The link between shoulder and elbow of a welding robot lies beside both joints. Datum: shoulder axis, x toward the elbow, y to the rear, z outward.

- Shoulder reducer: output Ø130, face at z = 88, nine M10 on Ø104, 8 mm dowel at x = 52.
- Elbow reducer, parallel at x = 640: Ø105, face at z = 98, six M10 on Ø80, dowel 40 further.
- Turret and elbow end at z = 78 and 88, their stop lugs at 81 and 91.
- Stop pads, back to back: 44 × 20, 30 apart, at radius 135, z = 71, 14° forward of x. At the elbow 20 × 18, 20 apart, at radius 100, z = 84, 8° rearward of the line to the shoulder.
- A 19 mm harness runs inside, entering and leaving on both axes through Ø154 covers with six M5 on Ø140.
- The 28 mm welding conduit is clipped on outside, by an M6 at x = 330, z = 176.
- With a joint at zero, a 6 mm key slides into notches in both its links, at the front of the shoulder and the rear of the elbow.
- Peak bending 1,300 N m; 400 N at the elbow acts at z = 0.
- 400 a year.

The load hangs beside the arm, so it twists as well as bends: 400 N at some 130 mm is 52 N m. A closed tube resists both and hides the harness. Ductile iron, sand cast on one core, makes it in one piece.

The wall is 6 mm and the waist about 123 × 77 mm. As a square-cornered tube that gives 18 MPa at 1,300 N m, so stiffness sets the size. Aluminium of equal stiffness in this outline would need at least 2.4 times the metal and save little mass.

Each hub has a 16 mm plate, bolted to its reducer from outside through a Ø126 opening that the cover closes. Pilots centre the reducers, and the dowels enter radial slots. Both seats are milled in one clamping, which keeps the axes parallel. The stop dogs are cast on, with thicker wall behind them, and their flanks are milled so that the pads lie flat.

The part in build123d (millimetres):

```python
"""Upper arm."""

import math
from bisect import bisect
from collections import namedtuple
from functools import cache
from itertools import accumulate
from types import SimpleNamespace as Sizes
from build123d import *

X, Y, Z = Vector(1, 0, 0), Vector(0, 1, 0), Vector(0, 0, 1)
PITCH = {3: 0.5, 4: 0.7, 5: 0.8, 6: 1, 8: 1.25, 10: 1.5, 12: 1.75, 16: 2}  # metric coarse threads
CLEAR = {3: 3.4, 4: 4.5, 5: 5.5, 6: 6.6, 8: 9, 10: 11, 16: 18}  # clearance holes
STOCK = 3
DRAFT = 1.5
LEAD_IN, PLAY = 0.5, 0.03  # chamfer of fitted bores; what a slot is wider than its dowel
Holes = namedtuple("Holes", "at points d depth kind blind sink over pitch point", defaults=("drill", False, None, 1, None, 140))
Bore = namedtuple("Bore", "at steps over island", defaults=(STOCK + 3, 0))
Notch = namedtuple("Notch", "at long depth", defaults=(22, 4))
NOTCH_W, NOTCH_R = 6, 2.5
Slot = namedtuple("Slot", "at d depth")
SLOT_TRAVEL = 1


def seat(origin, normal=Z, x_dir=None):
    return Plane(origin, x_dir=x_dir or (Y if abs(normal.X) > 0.99 else X), z_dir=normal).location


def polar(r, degrees):
    return r * math.cos(math.radians(degrees)), r * math.sin(math.radians(degrees))


def bolt_circle(d, n, start=None):
    return [polar(d / 2, (180 / n if start is None else start) + 360 * k / n) for k in range(n)]


def corners(x, y, at=(0, 0)):
    return [(at[0] + i * x, at[1] + j * y) for i, j in ((1, 1), (-1, 1), (-1, -1), (1, -1))]


def rounded_box(w, h, r, at=(0, 0)):
    return [(x, y, r) for x, y in corners(w / 2, h / 2, at)]


def stadium(run, r, at=0):
    return rounded_box(run + 2 * r, 2 * r, r, (at, 0))


FLIP = Rot(180, 0, 0)
UPPER_L = 640
CYCLO_J2 = Sizes(od=183, flange=16, pcd=169, n=16, screw=8, body=154, depth=24, out_z=46, out_d=130, out_pcd=104, out_n=9, out_screw=10, dowel=8, bore=22, mouth_z=20, face_ring=45, ball=7, ratio=121)
CYCLO_J3 = Sizes(od=145, flange=14, pcd=134, n=12, screw=6, body=122, depth=25, out_z=40, out_d=105, out_pcd=80, out_n=6, out_screw=10, dowel=8, bore=22, mouth_z=10, face_ring=45, ball=7, ratio=121)
PAD = Sizes(t=17, back=2, screw=4, well=8)
LONG_PAD, SHORT_PAD = Sizes(long=44, w=20, screws=[(-12, 0), (12, 0)]), Sizes(long=20, w=18, screws=[(0, 0)])
J2_STOP = Sizes(r=135, z=71, dog=30, lead=14, pad=LONG_PAD)
J3_STOP = Sizes(r=100, z=84, dog=20, lead=8, pad=SHORT_PAD)
CLIP = Sizes(d=35, w=15, t=1, liner=2.8, screw=6, reach=26)
GREASE_PLUG = Sizes(thread=10, length=8, key=5)
EARTH = Sizes(screw=5, depth=9, terminal=1, lead=(18, 0, 2.6))  # each link that carries motor leads has an earth screw of its own


def output_holes(unit, at, depth):
    return Holes(at, bolt_circle(unit.out_pcd, unit.out_n), CLEAR[unit.out_screw], depth)


def output_slot(unit, at):
    return Slot(at * Pos(unit.out_pcd / 2, 0), unit.dowel, unit.dowel + 1)


def pad_taps(stop, dog):
    """In both flanks of a dog; "dog" is its middle, with x pointing away from the joint's axis."""
    return [Holes(dog * seat((0, way * stop.dog / 2, 0), way * Y), stop.pad.screws, PAD.screw, 7, "tap", True) for way in (1, -1)]


def earth_tap(origin, normal, lead):
    """On a bare, machined face; the wire leaves along "lead"."""
    return Holes(seat(origin, normal, lead), [(0, 0)], EARTH.screw, EARTH.depth, "tap", True)


J2_SEAT_Y = -42
ARM_MID, ARM_WALL = 115, 6
UPPER_ARM = [(0, -84, 84, 88, 150, (3, 6), ARM_MID), (78, -80, 80, 87, 158, (3, 6), ARM_MID), (135, -75, 61, 88, 165, (3.2, 6), ARM_MID), (205, -70, 53, 92, 170, (3.5, 5), ARM_MID), (280, -68, 55, 95, 172, (3.5, 5), ARM_MID),
             (350, -66, 62, 96, 173, (3.5, 5), ARM_MID), (430, -67, 70, 97, 172, (3.5, 5), ARM_MID), (510, -70, 76, 97, 169, (3.5, 5), ARM_MID), (580, -71, 75, 96, 164, (3.5, 5), ARM_MID), (UPPER_L, -68, 70, 97, 162, (3.5, 5), ARM_MID)]
J2_OUT = -J2_SEAT_Y + CYCLO_J2.out_z
J3_SEAT_Y = -58
J3_OUT = -J3_SEAT_Y + CYCLO_J3.out_z
HUB_PLATE = 16
COVER_R = 77
COVER_PCD = 140
OPENING = 126
HUB_RECESS, GATE_X = (32, 5), -95  # the grease drain lies in a recess; the gate leaves a flat on the shoulder hub
HUBS = [Sizes(x=0, unit=CYCLO_J2, r=96, blend=8, inner=81, output=J2_OUT, outer=160, stop=J2_STOP, dog=-J2_STOP.lead, zero=-90),
        Sizes(x=UPPER_L, unit=CYCLO_J3, r=82, blend=0, inner=92, output=J3_OUT, outer=170, stop=J3_STOP, dog=180 - J3_STOP.lead, zero=90)]
DOGS = [Pos(h.x, 0, h.stop.z) * Rot(0, 0, h.dog) * Pos(h.stop.r, 0) for h in HUBS]
DOG_FLANK, DOG_BACKING = 2, Sizes(reach=14, z=107)  # the flanks are milled this far past the pads; the wall behind each dog is thickened
DOG_TAPS = [holes for h, dog in zip(HUBS, DOGS) for holes in pad_taps(h.stop, dog)]
COVER_SCREWS = bolt_circle(COVER_PCD, 6)
ARM_CUTS = [Sizes(
    pilot=Bore(seat((h.x, 0, h.inner), -Z), [(h.unit.out_d, h.output - h.inner, "fit")]),
    output=output_holes(h.unit, seat((h.x, 0, h.output), -Z), HUB_PLATE),
    dowel=output_slot(h.unit, seat((h.x, 0, h.output), -Z)),
    zero=Notch(Pos(h.x, 0, h.inner) * Rot(0, 0, h.zero) * Pos(h.r - 14, 0) * FLIP),
    opening=Bore(Pos(h.x, 0, h.outer), [(OPENING, 16), (h.unit.out_pcd + 19, h.outer - h.output - HUB_PLATE)], island=HUB_RECESS[0] + 10),
    drain=Holes(Pos(h.x, 0, h.output + HUB_PLATE + STOCK), [(0, 0)], GREASE_PLUG.thread, HUB_PLATE + STOCK - HUB_RECESS[1], "tap", pitch=1),
    cover=Holes(Pos(h.x, 0, h.outer), COVER_SCREWS, 5, 16, "tap")) for h in HUBS]
ARM_EARTH = earth_tap((-33, 0, J2_OUT + HUB_PLATE), Z, Y)
CLIP_AT = Pos(330, 0, 176)
CLIP_TAP = Holes(CLIP_AT, [(0, 0)], CLIP.screw, 11, "tap")


def outline(points):
    """A closed outline as lines (start, end) and arcs (start, end, centre, middle). A point's third figure rounds its corner, or chamfers it if negative."""
    ends = []
    for k, (x, y, *size) in enumerate(points):
        here = Vector(x, y)
        back, ahead = ((Vector(*points[i % len(points)][:2]) - here).normalized() for i in (k - 1, k + 1))
        half, size = math.radians(back.get_angle(ahead)) / 2, size[0] if size else 0
        run = size / math.tan(half) if size > 0 else -size
        centre = here + (back + ahead).normalized() * (size / math.sin(half)) if size > 0 else None
        ends.append((here + back * run, here + ahead * run, *((centre, centre + (here - centre).normalized() * size) if size > 0 else ())))
    edges = [edge for corner, following in zip(ends, ends[1:] + ends[:1]) for edge in (corner, (corner[1], following[0]))]
    return [tuple((p.X, p.Y) for p in edge) for edge in edges if (edge[1] - edge[0]).length > 1e-6]


def shape(points, plane=Plane.XY):
    """The sketch within an outline."""
    with BuildSketch(plane) as sketch:
        with BuildLine():
            for start, end, *arc in outline(points):
                ThreePointArc(start, arc[1], end) if arc else Line(start, end)
        make_face()
    return sketch.sketch


def turned(profile, at=Pos(), mode=Mode.ADD):
    """Revolves (radius, height) about the z axis of "at"."""
    revolve(shape(profile, Plane(at * Plane.XZ.location)), Axis(at.position, at.z_axis.direction), mode=mode)


def prism(points, low, high, at=Pos(), taper=0, mode=Mode.ADD):
    """Extrudes an outline along the z axis of "at"."""
    way = at.z_axis.direction * math.copysign(1, high - low)
    face = shape(points, Plane(at * Pos(0, 0, low))).face()
    extrude(face if face.normal_at().dot(way) > 0 else -face, abs(high - low), taper=taper, mode=mode)


def disc(d, low, high, at=Pos(), mode=Mode.ADD):
    with Locations(at * Pos(0, 0, (low + high) / 2)):
        Cylinder(d / 2, abs(high - low), mode=mode)


def faced(at, w=1000, h=1000, over=20):
    """Machines away what stands above the plane z = 0 of "at"."""
    prism(corners(w / 2, h / 2), 0, over, at, mode=Mode.SUBTRACT)


def pitch_of(holes):
    return holes.pitch or PITCH[holes.d]


def pilot_of(holes):
    """Diameter and depth of the drill that goes first."""
    if holes.kind == "tap":
        return round(holes.d - pitch_of(holes) + 0.001, 1), holes.depth + 2 * pitch_of(holes) * holes.blind
    return (holes.d - (0.2 if holes.d > 4 else 0.1), holes.depth + holes.blind) if holes.kind == "ream" else (holes.d, holes.depth)


def notch_outline(notch):
    return [(notch.long, NOTCH_W / 2), (0, NOTCH_W / 2, NOTCH_R), (0, -NOTCH_W / 2, NOTCH_R), (notch.long, -NOTCH_W / 2)]


def cut(*features):
    """Cuts bores, notches, slots and patterns of holes. Blind holes end in the drill's point."""
    for f in features:
        if isinstance(f, Notch):
            prism(notch_outline(f), 1, -f.depth, f.at, mode=Mode.SUBTRACT)
            continue
        if isinstance(f, Slot):
            prism(stadium(SLOT_TRAVEL, (f.d + PLAY) / 2), 1, -f.depth, f.at, mode=Mode.SUBTRACT)
            continue
        if isinstance(f, Bore):
            profile, level = [(0, f.over)], f.over
            for d, depth, *fit in f.steps:
                mouth = min(level, 0)
                profile += [(d / 2 + LEAD_IN, level), (d / 2 + LEAD_IN, mouth), (d / 2, mouth - LEAD_IN)][level == mouth:] if fit else [(d / 2, level)]
                profile.append((d / 2, level := -depth))
            boss = [(f.island / 2, level), (f.island / 2, level + 2 * STOCK), (0, level + 2 * STOCK)]
            turned([*profile, *(boss if f.island else [(0, level)])], f.at, Mode.SUBTRACT)
            continue
        d, depth = pilot_of(f)
        profile = [(f.sink[0] / 2, f.over), (f.sink[0] / 2, -f.sink[1]), (f.d / 2, -f.sink[1])] if f.sink else [(f.d / 2, f.over)]
        profile += [(f.d / 2, -f.depth), (d / 2, -f.depth), (d / 2, -depth), (0, -depth - d / 2 / math.tan(math.radians(f.point / 2)))] if f.blind else [(f.d / 2, -f.depth - 0.5), (0, -f.depth - 0.5)]
        tool = Solid.revolve(Face(Wire.make_polygon([(r, 0, z) for r, z in [(0, f.over), *profile]])), 360, Axis.Z)
        with Locations(*[f.at * Pos(x, y) for x, y in f.points]):
            add(tool, mode=Mode.SUBTRACT)


def each(cuts):
    return vars(cuts).values()


def section(x, y0, y1, z0, z1, n, mid, slope):
    """A flowing outline across x: y0 to y1 wide at height mid, z0 to z1 high; n is its fullness above and below, slope its draft."""
    y, half, edges = (y0 + y1) / 2, (y1 - y0) / 2, []
    for high, power in zip((z1 - mid, z0 - mid), n):
        lean = min(slope * abs(high), 0.6 * half)
        turns = [k * math.pi / 400 for k in range(401)]
        rise = [abs(math.sin(t)) ** (2 / power) if 0 < k < 400 else 0 for k, t in enumerate(turns)]
        fine = [Vector(x, y + (half - lean * r) * math.copysign(abs(math.cos(t)) ** (2 / power), math.cos(t)), mid + high * r) for t, r in zip(turns, rise)]
        run = [0, *accumulate((b - a).length for a, b in zip(fine, fine[1:]))]
        spots = [(bisect(run, s := run[-1] * k / 12) - 1, s) for k in range(1, 12)]
        points = [fine[0], *(fine[i] + (fine[i + 1] - fine[i]) * ((s - run[i]) / (run[i + 1] - run[i])) for i, s in spots), fine[-1]]
        ways = [Vector(0, -lean, way * high).normalized() * (run[-1] / 12) for way in (1, -1)]
        edges.append(Edge.make_spline(points, ways, parameters=list(range(13)), scale=False))
    return Wire(edges)


def even(rows, count=20):
    """Rows at even steps, on curves that pass through the given ones and never overshoot them."""
    flat = [(*r[:5], *(r[5] if isinstance(r[5], tuple) else (r[5], r[5])), r[6]) for r in rows]
    steps = [b[0] - a[0] for a, b in zip(flat, flat[1:])]
    rates = [[(v - u) / h for u, v in zip(a, b)] for a, b, h in zip(flat, flat[1:], steps)]
    slopes = [rates[0], *([2 * p * q / (p + q) if p * q > 0 else 0 for p, q in zip(a, b)] for a, b in zip(rates, rates[1:])), rates[-1]]
    out = []
    for i in range(count):
        s, k = i * sum(steps) / (count - 1), 0
        while k < len(steps) - 1 and s > steps[k]:
            s, k = s - steps[k], k + 1
        t, h = s / steps[k], steps[k]
        r = [(1 + 2 * t) * (1 - t) ** 2 * a + t * (1 - t) ** 2 * h * p + t * t * (3 - 2 * t) * b + t * t * (t - 1) * h * q for a, b, p, q in zip(flat[k], flat[k + 1], slopes[k], slopes[k + 1])]
        out.append((*r[:5], (r[5], r[6]), r[7]))
    return out


def flowing(rows, wall=0, at=Plane.XY):
    """A smooth solid along x through the rows; with wall, the room inside it."""
    inset = [(x, y0 + wall, y1 - wall, z0 + wall, z1 - wall, n, mid) for x, y0, y1, z0, z1, n, mid in even(rows)]
    return Solid.make_loft([at * section(*row, math.tan(math.radians(2 * DRAFT))) for row in inset])


@cache
def upper_arm_outside():
    with BuildPart() as arm:
        add(flowing(UPPER_ARM))
        for h in HUBS:
            top = h.outer + STOCK
            turned([(0, h.inner - STOCK), (h.r - 2, h.inner - STOCK), (h.r, ARM_MID), (h.r - 2, top - 24, 20), (COVER_R + 1, top), (0, top)], Pos(h.x, 0) * Rot(0, 0, 0 if h.x else 180))
            if h.blend:
                fillet(arm.edges(Select.NEW), h.blend)
            turned([(0, 0), (HUB_RECESS[0] / 2 + 10, 0), (HUB_RECESS[0] / 2, h.output + HUB_RECESS[1], 3), (0, h.output + HUB_RECESS[1])], Pos(h.x, 0), Mode.SUBTRACT)
        for h, dog in zip(HUBS, DOGS):
            pad = h.stop.pad
            prism(rounded_box(pad.long + 2, h.stop.dog + 2 * STOCK + 2, 3), DOG_BACKING.z - h.stop.z, -pad.w / 2, dog, DRAFT)
        turned([(0, -8), (16, -8), (11, 0), (0, 0)], CLIP_AT)
    return arm.part


@cache
def upper_arm_core():
    with BuildPart() as core:
        add(flowing(UPPER_ARM, ARM_WALL))
        for h, dog in zip(HUBS, DOGS):
            prism(corners(h.stop.pad.long / 2 + DOG_BACKING.reach, h.r, (dog.position.X, 0)), 0, DOG_BACKING.z, mode=Mode.SUBTRACT)
        for h in HUBS:
            plate, floor, rim, r = h.output + HUB_PLATE + STOCK, h.inner + 12, OPENING / 2 - STOCK, h.unit.out_d / 2
            disc(2 * r + 20, 0, plate + 1, Pos(h.x, 0), Mode.SUBTRACT)
            turned([(0, plate), (r + 4, plate), (r + 9, floor), (h.r - 8, floor, 3), (h.r - 7, ARM_MID), (h.r - 10, h.outer - 22, 10), (rim + 14, h.outer - 12), (rim, h.outer - 12), (rim - 2, h.outer + 35), (0, h.outer + 35)], Pos(h.x, 0))
    return core.part


with BuildPart() as arm:
    add(upper_arm_outside())
    add(upper_arm_core(), mode=Mode.SUBTRACT)
    for h, cuts, dog in zip(HUBS, ARM_CUTS, DOGS):
        for way in (1, -1):
            faced(dog * seat((0, way * (h.stop.dog / 2 + 5), h.stop.pad.w / 2 + DOG_FLANK), -Z), h.stop.pad.long + 4, 10, 30)
        disc(2 * h.r, 0, 10, cuts.pilot.at, Mode.SUBTRACT)
        disc(2 * h.r, 0, 10, cuts.opening.at, Mode.SUBTRACT)
        cut(*each(cuts))
    faced(seat((GATE_X, 0, ARM_MID), -X))
    cut(CLIP_TAP, ARM_EARTH, *DOG_TAPS)

result = arm.part
```
